The last plate of our two-stage vane pump closes the second stage, carries the shaft's end and houses a small oil pump. Positions are from the shaft axis, right and up, seen from the oil box; depths are from the stage's face.

The shaft is 14.96 mm across and ends 14 mm deep. A 15 x 21 x 3 mm lip seal next to the stage keeps oil out. In the last 5 mm a 16.85 mm long blade slides across the shaft, turning clockwise in a bore set 1 mm up.

A flat cover at 14 mm supplies oil at −16, −24 and has a relief jet at 16, −24. Oil at about 2 bar goes to the stage's housing at 28, 0, past a sprung 4 mm rubber ball. The ball must shut when the pump stops.

M5 screws pass at ±29, ±26; 4 mm dowels are held at ±30, 14. Oil is near 70 °C. 1,500 a year.

Seal, bearing and oil pump share 14 mm of thickness. The seal's seat takes 3.2 mm and the pump 5 mm, which leaves 5.8 mm of 15 mm bore as the bearing. Cast iron runs well against an oiled iron shaft, and both faces can be ground flat after milling.

The pump's bore is 17.1 mm, centred 1 mm up. Its lowest point comes within 8.55 − 1 − 7.48 = 0.07 mm of the shaft, which parts inlet from outlet. Its oil ways are open grooves, 3.5 mm wide and 3 mm deep, in the far face. The cover closes them, so no cross drilling or plug is needed.

The ball sits in a 4.5 mm bore, 9 mm deep from the stage's side. Behind it a 3 mm hole forms the seat. Pump pressure lifts the ball; at a stop, the spring shuts it against the stage's vacuum.

Dowel holes are 3.99 mm, to hold the pins.

The part in OpenSCAD (millimetres):

```openscad
// End plate.

$fn = 96;

eps = 0.01;

CLEAR_M5 = 5.5;
END_L = 14;
BLOCK_W = 72;
BLOCK_H = 66;
BLOCK_R = 6;
STACK_SCREWS = [for (x = [-29, 29], y = [-26, 26]) [x, y]];
DOWELS = [[-30, 14], [30, 14]];
DOWEL_SEAT = 3.99;
AIR_D = 3;
JOURNAL_BORE = 15;
JOURNAL_SEAL = [21, 3.2];  // diameter, depth
OIL_PUMP_D = 17.1;
OIL_PUMP_L = 5;
OIL_THROW = 1;
OIL_WAY = 3;
INTAKE = [-16, -24];
JET = [16, -24];
GALLERY = [28, 0];
BALL_BORE = [4.5, 9];  // diameter, depth

module drill(places, d, z0, z1) {
    for (p = places)
        translate([p[0], p[1], z0])
            cylinder(d = d, h = z1 - z0);
}

// The blank of every stator and plate: four screws and two dowels pass through it.
module pump_block(length, dowel) {
    difference() {
        linear_extrude(length)
            offset(r = BLOCK_R)
                square([BLOCK_W - 2 * BLOCK_R, BLOCK_H - 2 * BLOCK_R], center = true);
        drill(STACK_SCREWS, CLEAR_M5, -eps, length + eps);
        drill(DOWELS, dowel, -eps, length + eps);
    }
}

module channel(a, b, width, z0, z1) {
    translate([0, 0, z0])
        linear_extrude(z1 - z0)
            hull()
                for (p = [a, b])
                    translate(p)
                        circle(d = width);
}

module bearing_plate(length) {
    difference() {
        pump_block(length, DOWEL_SEAT);
        drill([[0, 0]], JOURNAL_BORE, -eps, length + eps);
    }
}

difference() {
    bearing_plate(END_L);
    drill([[0, 0]], JOURNAL_SEAL[0], -eps, JOURNAL_SEAL[1]);
    drill([[0, OIL_THROW]], OIL_PUMP_D, END_L - OIL_PUMP_L, END_L + eps);
    for (way = [[INTAKE, [INTAKE[0], 0]], [[INTAKE[0], 0], GALLERY], [[JET[0], 0], JET]])
        channel(way[0], way[1], OIL_WAY + 0.5, END_L - OIL_WAY, END_L + eps);
    drill([GALLERY], AIR_D, -eps, END_L + eps);
    drill([GALLERY], BALL_BORE[0], -eps, BALL_BORE[1]);
}
```
